In front of the wearer's breastbone, an exoskeleton needs a plate that keeps the stop button within reach and gathers four 50 mm straps, two from above and two from below. Measured from the wearer's midline and the height of the button's axis, the button (thread M16) stands 78 mm to the left, and the cover behind it takes four M3 screws, 15 mm to each side of the button's axis and 13 above and below it. Two 2 mm cords hold the plate up, 98 mm to each side and 46 mm higher; it bears only the straps' tension and a slap on the button. 40 are built a year.

The loads are small, but the plate must not flex away when the button is hit. 3 mm 5052-H32, laser-cut and bent, is stiff enough and needs no tool.

The face is 214 × 110 mm, wide enough for the button and its cover beside the middle. Each strap gets its own flap with a 51 × 4 mm slot. The upper flaps are 22 mm long and turn back by 20°, the lower ones 16 mm and 35°, so that the straps leave toward the body ; the bends also stiffen the face.

The cords need no holes of their own. Outside each upper slot a 4 mm strip remains, and the cord loops round it at the slot's outer end. The button's hole is 16.2 mm.

CAD program (build123d, mm):

```python
"""Chest plate. The origin is the middle of the face's rear side, on the wearer's midline and 30 below the button's axis; x points to the wearer's left, y up and z forward."""

from math import dist
from build123d import *

CLEAR = {2: 2.4, 3: 3.4, 4: 4.5, 5: 5.5, 6: 6.6}
THIN, THICK, HOOK_T = 3, 4, 6  # the sheets of 5052
BEND_RADIUS = {THIN: 4, THICK: 5, HOOK_T: 8}
CHEST_W = 214
CHEST_H = 110
CHEST_FLAP = 22
CHEST_BEND = -20
STOP_AT, STOP_D, STOP_SCREWS = (78, 30), 16, [(x, y) for x in (-15, 15) for y in (-13, 13)]  # the chest plate's hole and four screws


def outline(*corners):
    """A closed outline through corners (x, y) or (x, y, radius)."""
    with BuildSketch() as sketch:
        Polygon(*[c[:2] for c in corners], align=None)
        for x, y, radius in (c for c in corners if len(c) == 3):
            fillet(sketch.vertices().sort_by_distance((x, y, 0))[0], radius)
    return sketch.sketch


def symmetric(*half):
    """An outline from the corners of its +x half."""
    return outline(*half, *[(-c[0], *c[1:]) for c in reversed(half)])


def flap_plane(plane, a, b, angle, t):
    """The edge a to b of a panel as a plane, the bend's axis, and the plane of the flap beyond the bend."""
    edge = Plane(plane.from_local_coords(a), x_dir=plane.from_local_coords(b) - plane.from_local_coords(a), z_dir=plane.z_dir)
    height = t + BEND_RADIUS[t] if angle > 0 else -BEND_RADIUS[t]
    axis = Axis(edge.from_local_coords((0, 0, height)), edge.x_dir if angle > 0 else -edge.x_dir)
    return edge, axis, Plane(edge.location * Pos(0, 0, height) * Rot(angle, 0, 0) * Pos(0, 0, -height))


def folded(panel, t, plane=Plane.XY):
    """The solids of a bent sheet. A panel is (sketch, flaps); a flap is (a, b, angle, panel), lies to the left of the edge a to b and is drawn from a."""
    sketch, flaps = panel
    solids = [Solid.extrude(plane * sketch.face(), plane.z_dir * t)]
    for a, b, angle, flap in flaps:
        edge, axis, beyond = flap_plane(plane, a, b, angle, t)
        cut_edge = Face(Wire.make_polygon([edge.from_local_coords(p) for p in ((0, 0, 0), (dist(a, b), 0, 0), (dist(a, b), 0, t), (0, 0, t))]))
        solids += [Solid.revolve(cut_edge, abs(angle), axis), *folded(flap, t, beyond)]
    return solids


def tab(width, length, taper=0, shear=0, strap=0, inset=6, slit=4):
    """A flap with round corners, and a slot for a strap near its end."""
    with BuildSketch() as sketch:
        add(outline((0, 0), (width, 0), (width - taper + shear, length, 3), (taper + shear, length, 3)))
        if strap:
            with Locations((width / 2 + shear * (1 - inset / length), length - inset)):
                SlotOverall(strap, slit, mode=Mode.SUBTRACT)
    return sketch.sketch, []


def both_sides(a, b, angle, width_to_panel):
    """A flap on the edge a to b of the +x side, and its mirror image."""
    width = dist(a, b)
    return [(a, b, angle, width_to_panel(width, 1)), ((-b[0], b[1]), (-a[0], a[1]), angle, width_to_panel(width, -1))]


def flat_chest_plate():
    w, h = CHEST_W / 2, CHEST_H / 2
    with BuildSketch() as face:
        add(symmetric((45, -h), (w, 22 - h), (w, h)))
        with Locations(STOP_AT):
            Circle(STOP_D / 2 + 0.1, mode=Mode.SUBTRACT)
            with Locations(*STOP_SCREWS):
                Circle(CLEAR[3] / 2, mode=Mode.SUBTRACT)
        with Locations((-94, -20), (94, -20)):
            Circle(2.5, mode=Mode.SUBTRACT)
    return face.sketch, [*both_sides((48, h), (w, h), CHEST_BEND, lambda width, s: tab(width, CHEST_FLAP, strap=51)),
                         *both_sides((w, 22 - h), (45, -h), -35, lambda width, s: tab(width, 16, taper=3, strap=51))]


with BuildPart() as plate:
    add(folded(flat_chest_plate(), THIN))

result = plate.part
```
